Six tube buckets hang in this part of a blood centrifuge and swing from 45° at rest to level at 4,000 rpm, when each pulls outward with 650 N. Heights are from their swing axes, which lie 43 mm from the rotor's axis at 60° spacing: each bucket has 11 mm trunnions measuring 35 over their ends, a round body of 24.6 and cheeks 27 wide, and must lift out by hand, with tubes loaded from above. The part is carried by a brass hub, 22 across from -27 to -22, 20 across up to -19 and 28 above that, and has room from the motor's cover at -40 to the lid at 44; it is balanced singly, wiped with 70% ethanol, and 3,000 are made a year.

Buckets have to swing out through the wall, yet the wall must hold them. I make a cup with six windows about 29 wide and leave a closed ring above them, from 13 to 23, with a rim 130 across. The hoop pull is 6 x 650 / 2π = 620 N, or 7 MPa on the 85 mm² above a window. Bending adds to this; I estimate 27 MPa at the windows' corners, still to be tested.

The trunnions drop into seats that are open on top. At speed they bear on the seats' outer walls: 325 / (11 x 3) = 10 MPa. At rest the bucket lies on the floor's edge, bevelled at 45°.

PA6-GF30 is strong and light, so the rotor adds little load of its own. It is injection moulded over the hub and fills its groove. The windows run out through the floor's edge, so the mould's halves meet in them without slides. Wall and floor are about 4 mm.

A ring-shaped land 3 deep under the floor takes the balancing holes, which therefore don't weaken the floor.

The model, in CadQuery:

```python
"""Rotor. Its axis is z. The buckets' swing axes, from which the text counts heights, lie at z = 171 here."""

import cadquery as cq
from math import sqrt

ROTOR_Z, ROTOR_TOP, ROTOR_R, RIM_R, WINDOW_R = 148, 194, 59, 65, 14.5
BOSS_Z, ROTOR_FLOOR, LAND_R, LAND_Z = ROTOR_Z - 4, ROTOR_Z + 4, 42, ROTOR_Z - 3
PLACES = [45 + 60 * k for k in range(6)]
PIVOT_R = 43
PIVOT_Z = 171
TRUNNION_R = 5.5
COLLAR_R = 12.3


def outline(points):
    """A face through corners (x, y), or (x, y, radius) where one is rounded."""
    corners = [p[:2] for p in points]
    s = cq.Sketch().polygon(corners + corners[:1])
    for x, y, r in (p for p in points if len(p) == 3):
        s = s.reset().vertices(cq.selectors.NearestToPointSelector((x, y, 0))).fillet(r)
    return s.reset()


def prism(plane, points, start, end):
    return cq.Workplane(plane).workplane(offset=start).placeSketch(outline(points)).extrude(end - start)


def turned(points):
    return cq.Workplane("XZ").placeSketch(outline(points)).revolve(360, (0, 0, 0), (0, 1, 0))


def wedge(middle, half0, z0, half1, z1):
    """Corners of a drafted rib's or slot's section."""
    return [(middle - half0, z0), (middle + half0, z0), (middle + half1, z1), (middle - half1, z1)]


drilled = True

back, floor = PIVOT_R + TRUNNION_R + 0.1, ROTOR_FLOOR
front, bed = PIVOT_R - TRUNNION_R - 0.3, (PIVOT_Z - TRUNNION_R - 0.1, TRUNNION_R + 0.05)
sill, lintel = PIVOT_R + PIVOT_Z - COLLAR_R * sqrt(2), PIVOT_Z + COLLAR_R + 0.7
cradle = (
    prism("XZ", [(front - 3.9, floor - 1), (front - 3.4, PIVOT_Z + 1.2, 1), (front - 0.1, PIVOT_Z + 1.2, 1), (front, *bed),
                 (back, *bed), (back + 0.4, ROTOR_TOP), (ROTOR_R, ROTOR_TOP), (ROTOR_R, floor - 1)], -20, 20)
    .intersect(cq.Workplane("XY").workplane(offset=ROTOR_Z).circle(ROTOR_R - 2).extrude(ROTOR_TOP - ROTOR_Z))
    .intersect(prism("YZ", wedge(0, WINDOW_R + 3.8, ROTOR_Z, WINDOW_R + 3.3, ROTOR_TOP), 30, 60))
)
window = (
    prism("YZ", wedge(0, WINDOW_R - 0.1, PIVOT_Z - 3, WINDOW_R - 0.4, ROTOR_TOP - 3), back, 60)
    .intersect(prism("XZ", wedge(back, 5.5, PIVOT_Z - 3, 5, ROTOR_TOP), -20, 20))
    .union(prism("YZ", [(-WINDOW_R - 0.3, ROTOR_Z - 1), (WINDOW_R + 0.3, ROTOR_Z - 1), (WINDOW_R - 0.1, lintel, 10),
                        (0.1 - WINDOW_R, lintel, 10)], back, 70))
    .union(prism("YZ", wedge(0, WINDOW_R - 0.4, floor, WINDOW_R, PIVOT_Z + 10), 30, back))
    .union(prism("XZ", [(sill - floor - 1, floor + 1), (back - 1.5, sill - back + 1.5), (back - 1.5, ROTOR_Z),
                        (back, ROTOR_Z), (back, floor + 1)], -10, 10))
)

rotor = turned([(11, BOSS_Z), (14.6, BOSS_Z), (14.8, ROTOR_Z), (ROTOR_R - 0.7, ROTOR_Z, 3), (ROTOR_R, ROTOR_TOP - 3), (RIM_R, ROTOR_TOP - 3), (RIM_R, ROTOR_TOP),
                (ROTOR_R - 4.4, ROTOR_TOP), (ROTOR_R - 5.1, floor), (10, floor), (10, floor - 3), (11, floor - 3)])
rotor = rotor.union(turned(wedge(LAND_R, 1.9, LAND_Z, 2, ROTOR_Z + 1)))  # balancing land
if drilled:
    drill = turned([(0, LAND_Z), (1, LAND_Z), (1, LAND_Z + 1.5), (0, LAND_Z + 2.1)])
    rotor = rotor.cut(drill.translate((LAND_R, 0, 0)))

turns = [k * 360 / len(PLACES) for k in range(len(PLACES))]
for angle in turns:
    rotor = rotor.union(cradle.rotate((0, 0, 0), (0, 0, 1), angle))
for angle in turns:
    rotor = rotor.cut(window.rotate((0, 0, 0), (0, 0, 1), angle))

result = rotor
```
